Two neighbouring legs of a positioning platform each hang between ball joints, so either could spin about its own axis. One flat link between their upper ends has to prevent that. Three a machine, 120 a year.

Datum is the pivot on the right leg: a collar 4.1 mm across under a 7 mm flange, with 2.5 mm of height for the link. On the left leg, 50 mm away, a block holds two round pegs, 4.1 mm across and 9.2 apart, in line with the pivot. There the height is 2.8 mm. The distance changes by up to 1.5 mm each way, and the link swings 20 degrees each way.

A motor bracket comes close from below: 16.5 mm from the pivot, the link may reach no more than 3.5 mm below the line between the legs. The right leg's motor, 12.7 mm wide, stands centred below the pivot and comes as close to it as 9.1 mm.

If a hand knocks a motor with 20 N, 43 mm from the leg's axis, the link must spring back.

The knock decides the material. It bends the leaf with 20 × 43 = 860 N mm, and the weakest section is beside a hole: 8.5 − 4.4 = 4.1 mm wide and 2 thick. That gives 860 / (4.1 × 2² / 6) = 315 MPa. Soft stainless could stay bent, while hard 301 strip springs back.

At 2 mm thick the leaf keeps 0.5 mm of play at the pivot and 0.8 at the block, so the legs' ends can twist a little against each other. The pivot hole and the slot are both 4.4 mm wide, 0.15 a side over collar and pegs. The slot is 16.9 mm long for pegs that span 13.3, which leaves 1.8 mm each way.

A shallow relief of 30 mm radius brings the lower edge to 3.25 mm at the bracket. The leaf also has four small openings and a short tail beyond the pivot. Everything is one flat laser cut, then polished, which also breaks the edges, and passivated.

The model, in CadQuery:

```python
"""Tie leaf. Origin on the pivot; x toward the other leg, y down. A push on a motor's tail bends it with 16 MPa a newton, so it springs back from 60 N."""

import cadquery as cq

TIE_T = 2
TIE_W = 8.5
TIE_HOLE, TIE_HEEL, TIE_TAIL, TIE_TAIL_W = 4.4, 14.5, 8.5, 3  # the tail stands far enough out to pass beside the motor with the leg at its shortest
TIE_RELIEF_X, TIE_RELIEF_R, TIE_RELIEF = 16.5, 30, 1  # in the lower edge, which then clears the motor bracket
TIE_SPAN, TIE_SLOT, TIE_END = 50, 12.5, 60.5
TIE_EYES, TIE_WINDOWS, TIE_WINDOW_L, TIE_WINDOW_W, TIE_CORNER = (-7.5, 19), (11, 27.5), 4, 3, 1.4

end, half = TIE_END, TIE_W / 2
outline = [
    (-TIE_HEEL, -half),
    (end, -half),
    (end, half),
    (TIE_TAIL_W - TIE_HEEL, half),
    (TIE_TAIL_W - TIE_HEEL, TIE_TAIL),
    (-TIE_HEEL, TIE_TAIL),
]
leaf = cq.Workplane("XY").polyline(outline).close().extrude(TIE_T).edges("|Z").fillet(TIE_CORNER)

relief = (
    cq.Workplane("XY")
    .pushPoints([(TIE_RELIEF_X, half - TIE_RELIEF + TIE_RELIEF_R)])
    .circle(TIE_RELIEF_R)
    .extrude(TIE_T)
)
openings = (
    cq.Workplane("XY")
    .circle(TIE_HOLE / 2)
    .pushPoints([(TIE_SPAN, 0)])
    .slot2D(TIE_SLOT + TIE_HOLE, TIE_HOLE)
    .pushPoints([(x, 0) for x in TIE_EYES])
    .circle(TIE_WINDOW_W / 2)
    .pushPoints([(x, 0) for x in TIE_WINDOWS])
    .slot2D(TIE_WINDOW_L + TIE_WINDOW_W, TIE_WINDOW_W)
    .extrude(TIE_T)
)

result = leaf.cut(relief).cut(openings)
```
